Our robot arm's foot doesn't match the bolts of the tables it stands on. Design the adapter between them.
Datum: the arm's vertical axis. The foot is 245 mm square, 250 mm over its widest place in y. It takes M8 bolts at (±102.5, ±102.5), which reach 10.4 mm below it, and has 8 mm locating holes at (−78, −106) and (78, 106) that slip over two pins pressed into the adapter, one round and one diamond-shaped. It also has a milled edge at y −122, near x ±88, for guiding it down. The table has M8 bolts at x ±35 and ±105, in two rows that lie 270 to 318 mm apart in y, depending on the table.
The arm tips with up to 460 N m and twists with 304. A replacement arm must return within 0.1 mm. People carry the adapter by hand. 1,500 a year.

The table's rows vary by 48 mm, so each of the eight bolts gets a 9 mm slot with 24 mm of travel. At their inner ends the bolt heads still clear the foot. That makes the plate 350 mm long, with 11.5 mm of metal beyond the slots, and 240 mm wide.

I choose 6061-T6, 12 mm thick. It weighs 0.24 × 0.35 × 0.012 × 2,700 = 2.7 kg, where steel would weigh 8. The foot's bolts reach 10.4 mm into it and don't touch the table. Tipping puts 460 / 0.205 / 2 = 1.1 kN on each, which such a thread carries easily.

The pin holes are reamed to 7.98 mm, so the pins press in tight. The model still lacks both pins. Two more M8 threads at (±88, −128.6) take short screws, whose heads guide the foot's milled edge onto the pins.

The laser cuts outline and slots. It leaves sharp edges, which can cut the people who carry the plate, so all of them are chamfered by 0.3 mm, top and bottom. Threads and pin holes are made in a jig, because their places decide where the next arm stands.

The model, in build123d:

```python
"""Mounting plate."""

import math
from collections import namedtuple
from build123d import *

STOCK = 1.5
LEAD_IN = 0.5
UNDERSIZE = 0.02
EDGE_BREAK = 0.3  # chamfer on cut edges that a hand meets
PITCH = {3: 0.5, 4: 0.7, 5: 0.8, 6: 1, 8: 1.25}
CLEARANCE = {3: 3.4, 4: 4.5, 5: 5.5, 6: 6.6, 8: 9}


def grid(us, vs):
    return [(u, v) for u in us for v in vs]


def oblong(u0, u1, v0, v1, r):
    """A rectangle with round corners. Outlines are lists of circles (u, v, r), anticlockwise; a hollow has r < 0."""
    return [(u0 + r, v0 + r, r), (u1 - r, v0 + r, r), (u1 - r, v1 - r, r), (u0 + r, v1 - r, r)]


def grown(circles, by):
    return [(u, v, r + by) for u, v, r in circles]


MOUNT_X, MOUNT_Y, MOUNT_T = 240, 350, 12
TABLE_SLOTS, SLOT_TRAVEL, FOOT_STOPS = grid((-105, -35, 35, 105), (-147, 147)), 24, grid((-88, 88), [-128.6])  # the screws in the slots belong to the cell's table
FOOT_HOLES = grid((-102.5, 102.5), (-102.5, 102.5))
FOOT_DOWEL = (8, 20)
FOOT_DOWELS = [(-78, -106), (78, 106)]


class Side(namedtuple("Side", "way level")):
    """A face that looks along `way`, such as "-Y". Its points have the two other coordinates, in the order x, y, z."""

    @property
    def normal(self):
        return Vector(*(float(self.way[0] + "1") * (a == self.way[1]) for a in "XYZ"))

    @property
    def plane(self):
        return dict(X=Plane.YZ.offset(self.level), Y=Plane.XZ.offset(-self.level), Z=Plane.XY.offset(self.level))[self.way[1]]

    def out(self, by):
        return Side(self.way, self.level + float(self.way[0] + "1") * by)

    def at(self, *points):
        return [Plane(self.plane.from_local_coords(p), self.plane.x_dir, self.normal).location for p in points]


Flat = namedtuple("Flat", "side outline rise island", defaults=[STOCK, None])  # a face milled from `rise` above it
Bore = namedtuple("Bore", "side at d depth fit", defaults=[False])  # a fit is held to IT7, and has a lead-in
Drill = namedtuple("Drill", "side points d depth reamed", defaults=[False])
Tap = namedtuple("Tap", "side points m depth fine", defaults=[None])  # `fine` is the pitch, if not coarse
Spot = namedtuple("Spot", "side points d rise")  # a counterbore or spot face, whose floor is `side`
Groove = namedtuple("Groove", "side path width depth")  # round-ended, between two points


def arcs(circles, grow=0):
    """Start, middle and end of each arc of the line that runs taut round the circles."""
    circles = grown(circles, grow)
    normals = [math.atan2(b[1] - a[1], b[0] - a[0]) - math.acos(round((a[2] - b[2]) / math.dist(a[:2], b[:2]), 13)) for a, b in zip(circles, circles[1:] + circles[:1])]
    found = []
    for k, (u, v, r) in enumerate(circles):
        sweep = (normals[k] - normals[k - 1]) % math.tau - math.tau * (r < 0)
        found.append([(u + r * math.cos(normals[k - 1] + f * sweep), v + r * math.sin(normals[k - 1] + f * sweep)) for f in (0, 0.5, 1)])
    return found


def outline(circles, grow=0):
    with BuildSketch() as sketch:
        if len(circles) == 1:
            with Locations(circles[0][:2]):
                Circle(circles[0][2] + grow)
        else:
            corners = arcs(circles, grow)
            with BuildLine():
                for before, corner in zip(corners[-1:] + corners, corners):
                    if math.dist(before[2], corner[0]) > 1e-6:
                        Line(before[2], corner[0])
                    ThreePointArc(*corner)
            make_face()
    return sketch.sketch.face()


def turned(profile, corner=0):
    """A profile (r, z) revolved about z."""
    with BuildPart() as body:
        with BuildSketch(Plane.XZ) as section:
            Polygon(*profile, align=None)
            if corner:
                fillet([v for v in section.vertices() if v.X > 0], corner)
        revolve(axis=Axis.Z)
    return body.part


def tap_drill(cut):
    """Diameter and full depth of the hole under a thread."""
    pitch = cut.fine or PITCH[cut.m]
    return round(cut.m - pitch + 0.01, 1), cut.depth + 2 * pitch


def drill_point(d):
    return d / 2 * math.tan(math.radians(20))


def slot(path, width):
    return outline([(*end, width / 2) for end in path])


def cutters(cut):
    """The room that a machined feature takes."""
    if isinstance(cut, Groove):
        with BuildPart() as track:
            extrude(cut.side.plane * slot(cut.path, cut.width), cut.depth, dir=-cut.side.normal)
        return [track.part]
    if isinstance(cut, Flat):
        face = outline(cut.outline) - outline(cut.island) if cut.island else outline(cut.outline)
        with BuildPart() as flat:
            extrude(cut.side.plane * face, cut.rise + 0.5, dir=cut.side.normal)
        return [flat.part]
    if isinstance(cut, Bore):
        r, lead = cut.d / 2, LEAD_IN * cut.fit
        profile = [(0, -cut.depth), (r, -cut.depth), *([(r, -lead)] if lead else []), (r + lead, 0), (0, 0)]
    elif isinstance(cut, Spot):
        profile = [(0, 0), (cut.d / 2, 0), (cut.d / 2, cut.rise), (0, cut.rise)]
    elif isinstance(cut, Drill):
        profile = [(0, -cut.depth - drill_point(cut.d)), (cut.d / 2, -cut.depth), (cut.d / 2, 1), (0, 1)]
    else:
        d, depth = tap_drill(cut)
        profile = [(0, -depth - drill_point(d)), (d / 2, -depth), (d / 2, -cut.depth), (cut.m / 2, -cut.depth), (cut.m / 2, 1), (0, 1)]
    hole = turned(profile)
    return [at * hole for at in cut.side.at(*([cut.at] if isinstance(cut, Bore) else cut.points))]


def machine(cuts):
    """Takes faces, bores and holes, in this order, off the piece that is being built."""
    for kinds in (Flat, Bore, (Spot, Groove), (Drill, Tap)):
        if rooms := [room for cut in cuts if isinstance(cut, kinds) for room in cutters(cut)]:
            add(rooms, mode=Mode.SUBTRACT)


MOUNT = oblong(-MOUNT_X / 2, MOUNT_X / 2, -MOUNT_Y / 2, MOUNT_Y / 2, 6)
MOUNT_CUTS = [Tap(Side("+Z", MOUNT_T), FOOT_HOLES + FOOT_STOPS, 8, MOUNT_T + 3), Drill(Side("+Z", MOUNT_T), FOOT_DOWELS, FOOT_DOWEL[0] - UNDERSIZE, MOUNT_T + 2, True)]


def pierced(face, *holes):
    """A flat blank with holes: (points, d), or (points, d, travel, angle) for slots."""
    with BuildSketch() as blank:
        add(face)
        for points, d, *slot in holes:
            with Locations(*points):
                if slot:
                    SlotCenterToCenter(slot[0], d, rotation=slot[1], mode=Mode.SUBTRACT)
                else:
                    Circle(d / 2, mode=Mode.SUBTRACT)
    return blank.sketch.face()


def mounting_plate_blank():
    return pierced(outline(MOUNT), (TABLE_SLOTS, CLEARANCE[8], SLOT_TRAVEL, 90))


face = mounting_plate_blank()
bottom = 0
top = MOUNT_T
cuts = MOUNT_CUTS

with BuildPart() as piece:
    extrude(Pos(0, 0, bottom) * face, top - bottom, dir=(0, 0, 1))
    rims = piece.edges().group_by(Axis.Z)
    chamfer(rims[0] + rims[-1], EDGE_BREAK)  # outline and slots, before the holes are made
    machine(cuts)

result = piece.part
```
